A tracked robot has a belt running close beside its painted aluminium side plate. Stones can drop into the gap behind the belt's upper run and jam there. This part fills the gap.

Positions: x from midway between the axles, y from the robot's middle, z from the floor.

- Side plate: flat outer face at y = 142.
- Belt: inner edge at y = 153, upper run from z = 191 to 204. It must never be touched.
- Bearing flanges: 124 mm in diameter, centred at x = ±194, z = 140, with faces at y = 151. The part closes the space between them and rests over their rims.
- Load: loose stones and grit only.
- Outdoor use, up to 30 K warmer than when fitted.
- 40 a year.

Heat decides how this long strip is held. PA12 grows about 77 millionths per kelvin more than aluminium, so 30 K pushes each end out by 177 × 30 × 0.000077 = 0.4 mm. A recess 0.6 mm deep and 8 mm high along the back holds an elastic adhesive that can shear by that much. The edges above and below it touch the plate and set the glue's thickness.

The rib is 354 mm long and stands 9 mm out, which leaves 2 mm to the belt. Its main body is 10 mm high, from z = 192 to 202. Above it a 5 mm cove runs into a lip 1 mm thick. The ends are hollowed to a diameter of 124.6 mm, so they lie over the flanges with 0.3 mm of play.

Printing from nylon powder makes the thin lip and the tapering ends in one piece without a tool, which suits 40 a year.

CAD program (build123d, mm):

```python
"""Side rib."""

from functools import cache
from types import SimpleNamespace as Sizes
from build123d import *

SIDE_OUT = 142
RIB = Sizes(half=177, high=10, cove=5, edge=3, bond=0.6)  # runs along each side, from one bearing flange to the other
TYRE_D = 280
AXLE_X, AXLE_Z = 194, TYRE_D / 2
FLANGE_D = 124
FLANGE_FACE = 151


def half_section(*steps):
    """The half section of a round piece, through (diameter, z) or (diameter, z, chamfer)."""
    spots = [Vector(s[0] / 2, 0, s[1]) for s in steps]
    points = []
    for k, (step, spot) in enumerate(zip(steps, spots)):
        points += [spot + (spots[i % len(spots)] - spot).normalized() * step[2] for i in (k - 1, k + 1)] if len(step) > 2 else [spot]
    return Face(Wire.make_polygon(points))


def outline(points):
    """A face through (x, y) or (x, y, radius)."""
    face = Face(Wire.make_polygon([p[:2] for p in points]))
    for x, y, radius in (p for p in points if len(p) > 2):
        face = face.fillet_2d(radius, [face.vertices().sort_by_distance((x, y, 0))[0]])
    return face if face.normal_at().Z > 0 else -face


def drill(*steps):
    """What a stepped hole takes away, from z = 0 downward."""
    return Solid.revolve(half_section((0, steps[0][1]), *steps, *([(0, steps[-1][1])] if steps[-1][0] else [])), 360, Axis.Z)


def plain(diameter, depth):
    return drill((diameter, 0), (diameter, -depth))


def facing(point, way):
    """A place whose z points out of the work."""
    return Location(Plane(point, z_dir=way))


@cache
def make_side_rib():
    """The left one. Its ends reach over the bearing flanges with a little play, and it keeps stones out from behind the track."""
    top = AXLE_Z + FLANGE_D / 2
    with BuildPart() as rib:
        with BuildSketch(Plane.YZ):
            add(outline([(SIDE_OUT, top - RIB.high), (FLANGE_FACE, top - RIB.high), (FLANGE_FACE, top, RIB.edge - 0.2), (SIDE_OUT + 1, top, RIB.cove), (SIDE_OUT + 1, top + RIB.cove + 0.5),
                         (SIDE_OUT, top + RIB.cove + 0.5)]))
            with Locations((SIDE_OUT, top - RIB.high / 2)):  # room for an elastic bond, which lets it grow with heat
                Rectangle(2 * RIB.bond, RIB.high - 2, mode=Mode.SUBTRACT)
        extrude(amount=RIB.half, both=True)
        with Locations([facing((end * AXLE_X, FLANGE_FACE, AXLE_Z), (0, 1, 0)) for end in (1, -1)]):
            add(plain(FLANGE_D + 0.6, FLANGE_FACE - SIDE_OUT), mode=Mode.SUBTRACT)
    return rib.part


result = make_side_rib()
```
